- One sits inboard of each wheel on a garden trailer and keeps the wheel from moving in toward the bin's support.
- Runs on a plain 15.875 mm axle.
- Positions from the trailer's centre line, along the axle: the support ends at 324 mm; the hub's washer (17 mm bore, 30 mm outside) has its inner face at 345 mm with the wheel in its middle place.
- The support's end is the edge of a 2 mm sheet, curved over the axle at an inside radius of 8.2 mm.
- About 1 mm of end play is wanted between the two, so that nothing binds.
- Carries the side push of a wheel in turns; wet soil.
- Two per trailer, 6,000 a year.

The gap is 21 mm, so a 20 mm length leaves the 1 mm of end play.

The section follows from what it pushes against. The support's edge covers diameters from 16.4 to 20.4 mm; a 22 × 2.5 mm tube covers 17 to 22, so it bears on most of that edge and can't slip inside it. It also lies wholly on the washer. The 17 mm bore passes the axle with about 1.1 mm to spare, so plating and a little dirt don't jam it.

A ring this simple is sawn from mild steel S235 tube and zinc plated.

The part in OpenSCAD (millimetres):

```openscad
// Spacer. z runs outward along the axle from the spacer's inboard end, which sits 324.5 mm from the trailer's centre line.

$fn = 96;

SUPPORT_Y = 324;
TRACK = 792;
END_PLAY = 0.5;
WASHER_T = 3;
SPACER_D = 22;
SPACER_WALL = 2.5;
HUB_L = 90;
BUSH_T = 3;
HUB_FACE = HUB_L / 2 + BUSH_T;
SPACER_Y = SUPPORT_Y + END_PLAY;
SPACER_L = TRACK / 2 - HUB_FACE - WASHER_T - END_PLAY - SPACER_Y;
outside = SPACER_D;
bore = SPACER_D - 2 * SPACER_WALL;
length = SPACER_L;

linear_extrude(height = length)
    difference() {
        circle(d = outside);
        circle(d = bore);
    }
```
